Two columns stand on a robot's 6 mm aluminium deck, 450 mm apart fore and aft. A person pushing the handlebars, 701 mm above the deck, bends the front column's foot with up to 150 N. The deck should not have to take that alone.

Design the tie that runs under the deck from foot to foot. Two lie side by side, 20 mm left and right of the middle. Measured from the deck's centre, each foot has M6 threads above your part at 217 and 233 mm, 14 mm deep, and the deck has 6.6 mm holes to match. A plastic cover lies 17.5 mm below the deck, and its walls leave 485 mm of length. Nothing may touch it.

Dry, indoors, out of sight. 3,000 a year.

The push makes 150 x 0.701 = 105 N m, or 53 N m for each tie. With only 17.5 mm of height, I use steel bar 20 wide and 15 high, which leaves 2.5 mm over the cover.

The screw heads must not hang below, so each 6.6 mm hole has a counterbore 11 mm wide and 7 mm deep. That is the weakest section, with about 370 mm³ of modulus left, and it sees 53,000/370 = 143 MPa. S235 yields at 235. An M6 x 25 screw passes 8 mm of bar and 6 mm of deck and still engages 11 mm in the foot.

The bar is 480 long, 7 mm past the outer holes. Bright flat bar comes to size, so it is only sawn, drilled and zinc plated.

The model, in FreeCAD:

```python
"""Deck beam."""

import FreeCAD as App
import Part
from FreeCAD import Vector

BEAM_SIZE = (20, 480, 15)
BEAM_COUNTERBORE = (11, 7)
COLUMN_Y = 225
FOOT_SCREW = 8
CLEAR = {3: 3.4, 4: 4.5, 5: 5.5, 6: 6.6, 8: 9}


def drills(points, d, depth):
    """Holes that enter through the underside."""
    return [Part.makeCylinder(d / 2, depth, Vector(x, y, 0)) for x, y in points]


BEAM_HOLES = [(0, s * COLUMN_Y + d) for s in (1, -1) for d in (FOOT_SCREW, -FOOT_SCREW)]


def make_deck_beam():
    """Ties the two column feet together under the deck."""
    beam = Part.makeBox(*BEAM_SIZE, Vector(-BEAM_SIZE[0] / 2, -BEAM_SIZE[1] / 2, 0))
    beam = beam.cut(drills(BEAM_HOLES, CLEAR[6], BEAM_SIZE[2]) + drills(BEAM_HOLES, *BEAM_COUNTERBORE))
    return beam.removeSplitter()


result = make_deck_beam()
Part.show(result)
```
